- Each of the 1,500 photometers built a year needs one. It keeps eight filter holders in a wheel, yet lets laboratory staff change them by hand: about 3 to 5 N to pull out, 3 to 8 N to push in.
- Wheel: flat face, 43 mm across. Eight slots, open at the rim, have filter centres 18 mm from the axis, every 45°.
- Four M2 threads, 4.5 mm deep, lie on an 8 mm square about the axis, its sides parallel to the first slot.
- A 2.5 mm pin stands out of the face 10 mm from the axis, midway between two slots.
- Holders: top 0.2 mm above the face. Round the filter stands a 45° conical nose, 8 mm across at its foot and 1 mm high. A pull ridge starts 5.6 mm outward of the filter's centre.
- Light needs 5.5 mm clear at each filter.
- Free depth in front of the face: 3 mm.
- Dry, 15 to 35 °C.

Eight holders need eight independent catches in 3 mm of depth, so the part is a flat star of spring fingers. It is laser-cut from 0.3 mm hard 301 strip, with no bends.

Each finger ends in an eye with an 8 mm hole, matching the foot of the holder's nose. The 45° flank lets the eye ride up and drop over, by an estimated 0.4 mm, since the holder's proud top props the finger. The eye's 10.5 mm outside stays 0.35 mm short of the pull ridge.

Passing the nose lifts the eye 1.2 mm, about 14 mm from the finger's root. Taken as a plain 4 mm strip, the finger sees 3 x 193,000 x 0.3 x 1.2 / (2 x 14²) = 530 MPa, which hard 301 bears elastically. The lifting force is about 2.3 N; on a 45° flank with friction of 0.2 that makes 3.4 N by hand, to be tested.

The 16 mm centre seats the four M2 screw heads and clears the wheel's pin by 0.75 mm; the fingers clear it by 0.58 mm.

The part in FreeCAD (millimetres):

```python
"""Filter retainer. A spring finger for each holder presses it into its slot."""

import math
import FreeCAD as App
import Part
from FreeCAD import Vector

FILTER_R = 18
PLACES = 8
NOSE_D = 8
FILTERS = [(FILTER_R * math.cos(a), FILTER_R * math.sin(a)) for a in (2 * math.pi * k / PLACES for k in range(PLACES))]
RETAINER_T = 0.3
RETAINER_D = 16
FINGER_W = 4
FINGER_EYE = 10.5
RETAINER_HOLES = [(x, y) for x in (-4, 4) for y in (-4, 4)]


def rounds(d, z0, z1, at=((0, 0),)):
    return [Part.makeCylinder(d / 2, z1 - z0, Vector(x, y, z0)) for x, y in at]


# The finger points to -x, which keeps the seam of its eye inside the finger
finger = Part.makeBox(FILTER_R, FINGER_W, RETAINER_T, Vector(-FILTER_R, -FINGER_W / 2, 0))
eye = rounds(FINGER_EYE, 0, RETAINER_T, [(-FILTER_R, 0)])[0]
arms = [
    shape.rotated(Vector(0, 0, 0), Vector(0, 0, 1), 360 * k / PLACES)
    for k in range(PLACES)
    for shape in (finger, eye)
]

star = rounds(RETAINER_D, 0, RETAINER_T)[0].multiFuse(arms).removeSplitter()
star = star.cut(rounds(NOSE_D, 0, RETAINER_T, FILTERS))
star = star.cut(rounds(2.2, 0, RETAINER_T, RETAINER_HOLES))

result = star
Part.show(result)
```
